A robot's service door has a floppy plastic skin, 723 x 114 x 3 mm. Design the backing that makes it a door. It must fit a right and a left door, 60 a year in all.

From the skin's lower edge and middle: the frame's plates leave room from z = 11 to 698, and the opening is ±50.5 mm wide. Hinge arms, 8 mm thick, bear on a plane 2 mm behind the skin. Their M3 screws are at z = 16.6 and 692.4, 18 and 32 mm toward the hinge side, and the arms leave sideways across that edge. They turn about an axis 74 mm from the middle. The lock holds the closed door at the top, and a 20 N magnet holds its foot. The handle's M4 screws are at z = 318 and 414, on the middle. A 19 mm lock barrel with flats 16 mm apart sits at z = 673 and must not turn. A 30 x 15 mm aluminium tube with 2 mm walls will be bonded down the middle. A hand pulls the handle with 50 N. Reach at most 20 mm inward.

The hinge plane fixes the thickness at 2 mm, so stiffness has to come from folds. It is aluminium sheet, laser-cut and bent to a channel 88 mm wide and 14 mm deep. With 50 N at the handle and the hinge arms 676 mm apart, the channel alone bends about 2 mm and sees some 40 MPa. It also twists: the pull acts 74 mm from the hinge axis, and once the magnet lets go, only the lock holds those 3.7 N m. The open channel alone would turn some 8° between lock and foot, and the foot's free edge would gape nearly 20 mm. The closed tube brings the twist down to about 1°, so the door can't do without it.

The flanges run only from z = 33 to 648. Beyond them a flat tongue, 76 mm wide, continues to z = 12 and 697, so the arms can leave sideways and the ends clear the plates by 1 mm.

The lock's hole has flats 16.3 mm apart, which stop the barrel turning. The hinge holes are cut on both sides of the middle. Four go unused on each door, but one piece fits either hand.

The part in CadQuery (millimetres):

```python
"""Door liner. A channel behind the door, drilled for either hand; y up from the door's lower edge."""

import cadquery as cq

SKIN_T = 3
SKIN_HOLE = 3.8
PLATE_T = 8
DECK_Z = 268
GAP_H = 48
TOP_Z = 1025
GAP_Z = DECK_Z + PLATE_T + SKIN_T
COLUMN_Z = GAP_Z + GAP_H
FOOT_Z = COLUMN_Z + SKIN_T
FOOT_TOP = FOOT_Z + PLATE_T
THIN_T = 2
HANDLE_Z = 693
HANDLE_CENTRES = 96
LOCK_Z = 1000
LOCK_D = 19
LOCK_FLATS = 16
PIVOT_WASHER_T = 1.6
ARM_SCREW_YS = (18, 32)
ARM_ZS = (FOOT_TOP + PIVOT_WASHER_T, TOP_Z - PIVOT_WASHER_T - PLATE_T)
LINER_W, LINER_DEPTH, LINER_TONGUE_W, LINER_FLANGE_ZS = 88, 14, 76, (360, 975)
LINER_ZS = (FOOT_TOP + 1, TOP_Z - 1)
CLEAR = {2: 2.4, 2.5: 2.9, 3: 3.4, 4: 4.5, 5: 5.5, 6: 6.6}

HANDLE_SCREWS = [(0, HANDLE_Z + s * HANDLE_CENTRES / 2) for s in (-1, 1)]
DOOR_SCREWS = [(y, z + PLATE_T / 2) for z in ARM_ZS for y in ARM_SCREW_YS]

t = THIN_T
flange_l = LINER_FLANGE_ZS[1] - LINER_FLANGE_ZS[0]
flange_start = cq.Workplane("XY", origin=(0, LINER_FLANGE_ZS[0] - COLUMN_Z, -LINER_DEPTH))
inside = (
    flange_start
    .box(LINER_W - 2 * t, flange_l, LINER_DEPTH - t, centered=(True, False, False))
    .edges("|Y and >Z").fillet(t)
)
channel = (
    flange_start
    .box(LINER_W, flange_l, LINER_DEPTH, centered=(True, False, False))
    .edges("|Y and >Z").fillet(2 * t)
    .cut(inside)
)
tongue = cq.Workplane("XY", origin=(0, LINER_ZS[0] - COLUMN_Z, -t)).box(
    LINER_TONGUE_W, LINER_ZS[1] - LINER_ZS[0], t, centered=(True, False, False)
)

# keeps the lock from turning
lock_plane = cq.Workplane("XY", origin=(0, LOCK_Z - COLUMN_Z, 0))
lock_hole = (
    lock_plane.circle(LOCK_D / 2 + 0.15).extrude(-t)
    .intersect(lock_plane.rect(LOCK_FLATS + 0.3, 2 * LOCK_D).extrude(-t))
)

liner = channel.union(tongue).cut(lock_hole)
for d, points in (
    (SKIN_HOLE, [(s * x, z) for s in (-1, 1) for x, z in DOOR_SCREWS]),
    (CLEAR[4], HANDLE_SCREWS),
):
    holes = (
        cq.Workplane("XY")
        .pushPoints([(x, z - COLUMN_Z) for x, z in points])
        .circle(d / 2)
        .extrude(-t)
    )
    liner = liner.cut(holes)

result = liner
```
